Could you do the cover for the gear side of the noodle cutter? The gears are greased, flour is all round them, and the cook holds the head here when lifting it off.

Positions are (y, z) in the side view, from the table top under the machine's centre; depth is outward from the side plate's inner face. The styling outline has corners at (-131, 108), (-38.6, 94.8), (-18.2, 134.9), (-43, 148) and (-110, 145). The plate has a rim 7 mm deep all round, 0.75 mm inside that outline. Shaft ends reach a depth of 10 mm. An M4 tapped post at (-66, 135) ends at 12.0 mm.

Nothing passes through to the outside on this side. It's seen from every angle and wiped with a cloth. 100,000 a year.

Since nothing has to pass through, this is a plain closed lid with one 4.5 mm screw hole. I draw it from 0.5 mm 430 stainless steel, trim the skirt, pierce the hole and finish it with a chrome flash. Left as trimmed, the skirt's edge would be square and could carry a burr, and it stands 0.75 mm proud of the plate, where the cook's fingers curl round the head and the cloth runs. It could cut, so I have it deburred and its outer corner rounded by 0.15 mm before the chrome goes on.

The post sets the depth: the inside of the face rests on it at 12.0 mm, so the outside is at 12.5 mm and the shaft ends have 2 mm of room. The skirt runs back to 5 mm and overlaps the plate's rim by 2 mm, with 0.25 mm of play all round. The rim therefore holds the cover sideways and a single screw is enough.

The outline's corners are rounded by 6 to 8 mm and the edge of the face by 4 mm. Those radii suit a 7.5 mm deep draw in thin sheet, and round the face where the hand grips.

CAD program (CadQuery, mm):

```python
"""Right cutter cover."""

from math import cos, radians, sin
import cadquery as cq


def polar(r, angle, about=(0, 0)):
    return about[0] + r * cos(radians(angle)), about[1] + r * sin(radians(angle))


SCREW_HOLE = 4.5
COVER_T, COVER_R, SEAM = 0.5, 4, 5
EDGE_R = 0.15  # outer corner of the skirt's trimmed edge, where fingers and cloth pass
CUTTER_FACE = 12.5
TOP = 125
SLOPE = 27
BROW = (-16.5, TOP)


def on_slope(along, out=0):
    return polar(out, 180 - SLOPE, polar(along, 90 - SLOPE, BROW))


RAIL_T = 1.5
RAIL_GAP = 2.4
RAIL_LIFT = 0.2
TONGUE_MID = RAIL_LIFT + RAIL_T + RAIL_GAP / 2
CUTTER_OFF = 2 * TONGUE_MID + 0.2
CUTTER_CORNERS = [(-131, 108, 6), (*on_slope(-37, CUTTER_OFF), 6), (*on_slope(8, CUTTER_OFF), 8), (-43, 148, 8), (-110, 145, 7)]
CUTTER_SCREW = (-66, 135)


def cover_form(corners, face):
    """The solid that the outside of a cover encloses."""
    form = (
        cq.Workplane("XY", origin=(0, 0, SEAM))
        .polyline([c[:2] for c in corners])
        .close()
        .extrude(face - SEAM)
    )
    for x, y, r in corners:
        corner = cq.selectors.NearestToPointSelector((x, y, (SEAM + face) / 2))
        form = form.edges("|Z").edges(corner).fillet(r)
    return form.faces(">Z").edges().fillet(COVER_R)


cover = cover_form(CUTTER_CORNERS, CUTTER_FACE).faces("<Z").shell(-COVER_T)
skirt_edge = cover.faces("<Z").val().outerWire().Edges()
cover = cover.newObject(skirt_edge).fillet(EDGE_R)  # deburred and rounded before plating
screw_hole = cq.Workplane("XY").moveTo(*CUTTER_SCREW).circle(SCREW_HOLE / 2).extrude(CUTTER_FACE + 1)

result = cover.cut(screw_hole)
```
